- Turns a potentiometer with a servo's output shaft, ±135°, without lost motion. Datum: the mouth on the sensor's side, z into the shaft.
- Sensor shaft: 3 mm, with a flat 1.0 from the axis that runs from z −0.3 to its end at 2.7.
- Output shaft, hollow steel: bore 6 up to z 6, then 4.6 up to 12.9, then a D-shaped hole, 3.5 across with a flat 1.25 from the axis, up to 16.7. Past that, a recess 2 across and 0.8 deep. Both flats face the same way.
- The two shafts may be 0.05 mm out of line; the sensor's bearing should feel only a few newtons.
- Pressed into the output shaft first; the sensor's shaft then goes in blind, by a light push.
- −15 to 70 °C, some grease.
- 30,000 a year.

Backlash here would become error at the horn, yet a rigid link would load the sensor's bearing. A slender plastic quill solves both: tight at its ends, free between. Acetal is springy, stands grease and moulds in one shot.

The head is 3.58 across for the 3.5 mm hole, with its flat matched, so it is keyed and pressed. The stem is 3.8 at most in a 4.6 mm bore. It can bend over its 7 mm when the shafts are out of line.

The socket is 5.3 across at its mouth and slit into two jaws. Each jaw stands in by 0.05 mm, so together they grip the flat by 0.1. The socket is 4.3 deep and the sensor's shaft ends at 2.7, which leaves the jaws length to spring.

Lead-ins of 0.3 mm at both ends help the blind assembly. The gate sits on the head, where the recess has room for its stub.

CAD program (build123d, mm):

```python
"""Sensor coupling. Socket, stem and head; the socket's mouth is at z = 0."""

import math
from build123d import *

DRAFT = 0.75
LEAD_IN = 0.3
COUPLING_L = 16.7
COUPLING_PRESS = 0.08
QUILL_D = 3.5
QUILL_FLAT = 1.25
QUILL_SEAT_L = 4
SOCKET_D = 5.3
SOCKET_L = 5.5
SOCKET_DEPTH = 4.3
SOCKET_SLIT = 1
SOCKET_GRIP = 0.1
SOCKET_DRAFT = 3
POT_SHAFT_D = 3
POT_FLAT = 1
UP = (Align.CENTER, Align.CENTER, Align.MIN)


def post(places, d, z0, z1, draft=DRAFT, mode=Mode.ADD):
    """Round bosses or cores, d across at z0, that narrow toward z1 by the draft."""
    r0, r1 = d / 2, d / 2 - abs(z1 - z0) * math.tan(math.radians(draft))
    with Locations(*[(x, y, min(z0, z1)) for x, y in places]):
        if draft:
            Cone(*((r0, r1) if z1 > z0 else (r1, r0)), abs(z1 - z0), align=UP, mode=mode)
        else:
            Cylinder(r0, abs(z1 - z0), align=UP, mode=mode)


def flatted(z, d, flat):
    """A D-shaped shaft or hole whose flat faces +x."""
    with BuildSketch(Plane.XY.offset(z)) as shape:
        Circle(d / 2)
        split(bisect_by=Plane.YZ.offset(flat), keep=Keep.BOTTOM)
    return shape.sketch


head_z, head_d, jaws = COUPLING_L - QUILL_SEAT_L, QUILL_D + COUPLING_PRESS, Pos(SOCKET_GRIP / 2, 0)
with BuildPart() as coupling:
    extrude(flatted(head_z, head_d, QUILL_FLAT + COUPLING_PRESS / 2), QUILL_SEAT_L)
    chamfer(coupling.edges().group_by(Axis.Z)[-1], LEAD_IN)
    post([(0, 0)], head_d + 0.25, SOCKET_L, head_z)
    post([(0, 0)], SOCKET_D, 0, SOCKET_L, SOCKET_DRAFT)
    extrude(jaws * flatted(0, POT_SHAFT_D, POT_FLAT - SOCKET_GRIP), SOCKET_DEPTH, mode=Mode.SUBTRACT)
    extrude(jaws * flatted(0, POT_SHAFT_D + 2 * LEAD_IN, POT_FLAT - SOCKET_GRIP + LEAD_IN), LEAD_IN, taper=45, mode=Mode.SUBTRACT)
    with BuildSketch():
        Rectangle(SOCKET_SLIT + 0.1, 2 * SOCKET_D)
    extrude(amount=SOCKET_DEPTH, taper=DRAFT, mode=Mode.SUBTRACT)

result = coupling.part
```
